This plate is the floor of a small quadcopter's body: four arm roots lie on it, and a 170 g battery of 88 x 34 x 30 mm with a 150 g packet hangs under it, centred at x = -15, in 15 mm straps at x = -47 and 0. From the body's centre, with x forward, M3 fasteners pass at (±16.1, ±28.9), (±27.1, ±22.0), (±25.9, ±32.2) and (±59, ±12.5), those at (±25.9, ±32.2) with 10 mm seats; a hex key must reach screws at (±15.25, ±15.25), and two 4.2 mm supply leads side by side need strain relief at x = -66. A catch puts 30 N on its middle, live wiring lies on top, the propellers sweep 63.5 mm about (±72, ±106), cage posts stand at x = ±106, and 20 are needed a year.

The plate has to spread load between many fasteners and must not short the wiring on it. I rout it from 2 mm phenolic laminate, which insulates and needs no tool.

The body is 162 x 34 mm, as wide as the battery, so the rear strap simply wraps round it. Over the arm roots it widens to 76 mm. That puts the 10 mm seats fully on the plate, with 0.8 mm to the side edge. The front strap falls in this wide part, so it gets two slots of 18 x 3 mm.

Taken as a strip 64 mm wide on supports 64 mm apart, the middle sees 30 x 64 / 4 = 480 N mm, or 11 MPa at 2 mm thickness.

All round holes are 3.2 mm. Two of them, at y = ±5.2, take a cable tie over the supply leads. Two windows open the nose, and the outer corners have 3 mm radii.

The model, in CadQuery:

```python
"""Bottom plate."""

from math import cos, radians, sin
import cadquery as cq

M3_CLEAR = 3.2
TIE_T = 1
PLATE_T, PLATE_BLEND = 2, 3
BODY_X, BODY_Y = 81, 17  # half length and half width
WAIST_X, EAR_X, EAR_Y = 36, 32, 38  # where the plates widen over the arm roots
STANDOFF_X, STANDOFF_Y = 59, 12.5
STACK = 30.5  # the standard M3 square of flight boards
ARM_ANGLE = 58
ROOT_S = 12
ROOT_T = 6.5
POST_S = 20
MAIN_D = 4.2
LEAD_TIE_X = -66  # takes the pull on the main leads
STRAP_W = 15
STRAP_XS = (-47, 0)
QUARTERS = ((1, 1), (1, -1), (-1, -1), (-1, 1))


def four(x, y):
    return [(sx * x, sy * y) for sx, sy in QUARTERS]


def on_arm(s, t=0):
    """A place s along the front left arm and t across it."""
    a = radians(ARM_ANGLE)
    return STACK / 2 + s * cos(a) - t * sin(a), STACK / 2 + s * sin(a) + t * cos(a)


INNER = on_arm(POST_S)
INNER_POSTS = four(*INNER)
STACK_HOLES = four(STACK / 2, STACK / 2)
ROOT_HOLES = four(*on_arm(ROOT_S, ROOT_T)) + four(*on_arm(ROOT_S, -ROOT_T))
STANDOFFS = four(STANDOFF_X, STANDOFF_Y)


def mirrored(quarter):
    """A whole outline from the points of its front left quarter, given anticlockwise."""
    half = [*quarter, *((-x, y) for x, y in reversed(quarter))]
    return half + [(-x, -y) for x, y in half]


def plate(outline, windows, holes):
    """A routed body plate; windows are (x, y, length, width, corner radius)."""
    part = cq.Workplane("XY").polyline(outline).close().extrude(PLATE_T).edges("|Z").fillet(PLATE_BLEND)
    for x, y, length, width, radius in windows:
        window = cq.Workplane("XY").center(x, y).rect(length, width).extrude(PLATE_T)
        part = part.cut(window.edges("|Z").fillet(radius))
    for d, places in holes:
        part = part.faces(">Z").workplane(origin=(0, 0, 0)).pushPoints(places).hole(d)
    return part


outline = mirrored([(BODY_X, BODY_Y), (WAIST_X, BODY_Y), (EAR_X, EAR_Y)])
windows = [(STRAP_XS[1], side * (BODY_Y + 1.5), STRAP_W + 3, 3, 1.2) for side in (1, -1)]  # strap slots
windows += [(44, 0, 20, 18, 3), (71, 0, 10, 18, 3)]
eyes = [(LEAD_TIE_X, side * (MAIN_D + TIE_T)) for side in (1, -1)]
key_holes = STACK_HOLES  # a hex key reaches the heads of the stack screws

result = plate(outline, windows, [(M3_CLEAR, key_holes + ROOT_HOLES + INNER_POSTS + STANDOFFS + eyes)])
```
